Two angled cable connectors stand on top of a servo motor. The part asked for carries them and passes their leads. Datum: its middle, x across the motor, y rearward.

1. Below: a milled flat, 77 wide, with M3 threads at (±32, ±22.5).
2. Leads rise at (14, -10) and (-14, 11). Round each point the flat has an O-ring groove from diameter 20 to 24.
3. Above, at the same two points: connectors with a flange 25.7 square, a lead way of 17, and four M3 screws at ±9.9 each way that reach 3 mm below the flange. An O-ring of 19 bore seals each flange.
4. Connectors are turned by hand and pulled by their cables.
5. IP65. Total height is short, so keep it low.
6. 5,000 a year.

It is a flat piece with two large holes, so it is blanked from 5052-H32 sheet, and the small holes are then drilled, countersunk and tapped.

The thickness of 4 mm follows from the connector screws: they reach 3 mm down and must find thread without touching the motor. It also takes the countersunk M3 heads at the corners, which lie clear of the connector flanges by almost 2 mm.

The outline, 73 x 54 mm, holds both flanges and the corner screws and stays on the flat.

The tapped holes go right through, so water could follow their threads. They start 12.5 mm from each connector's middle, just outside the O-ring groove's 12 mm, and whatever comes down them stays outside the seal. The ports are 17 mm wide, like the connectors' ways, and leave a land inside each ring. The plate lies metal on metal, which keeps the connectors steady. One further hole, M4, is spare.

The part in build123d (millimetres):

```python
"""Connector plate."""

from build123d import *

CLEAR = {3: 3.4, 4: 4.5, 5: 5.5, 6: 6.6}
SINK_D = {3: 6.8, 4: 9.1, 5: 11.4}  # countersinks for ISO 10642
PLATE_W = 73
PLATE_L = 54
PLATE_T = 4
PLATE_HOLES = [(32 * a, 22.5 * b) for a in (-1, 1) for b in (-1, 1)]
POWER_AT, SIGNAL_AT, SPARE_AT = (14, -10), (-14, 11), (25, 14)  # across the plate, and toward the rear
PORT_D = 17
BASE_HOLES = [(9.9 * a, 9.9 * b) for a in (-1, 1) for b in (-1, 1)]

with BuildPart() as plate:
    with BuildSketch():
        RectangleRounded(PLATE_W, PLATE_L, 1.5)
        with Locations(POWER_AT, SIGNAL_AT):
            Circle(PORT_D / 2, mode=Mode.SUBTRACT)
            with Locations(*BASE_HOLES):
                Circle(3 / 2, mode=Mode.SUBTRACT)  # M3
        with Locations(SPARE_AT):
            Circle(4 / 2, mode=Mode.SUBTRACT)  # M4, unused
    extrude(amount=PLATE_T)
    with Locations(*[(x, y, PLATE_T) for x, y in PLATE_HOLES]):
        CounterSinkHole(CLEAR[3] / 2, SINK_D[3] / 2, PLATE_T, 90)

result = plate.part
```
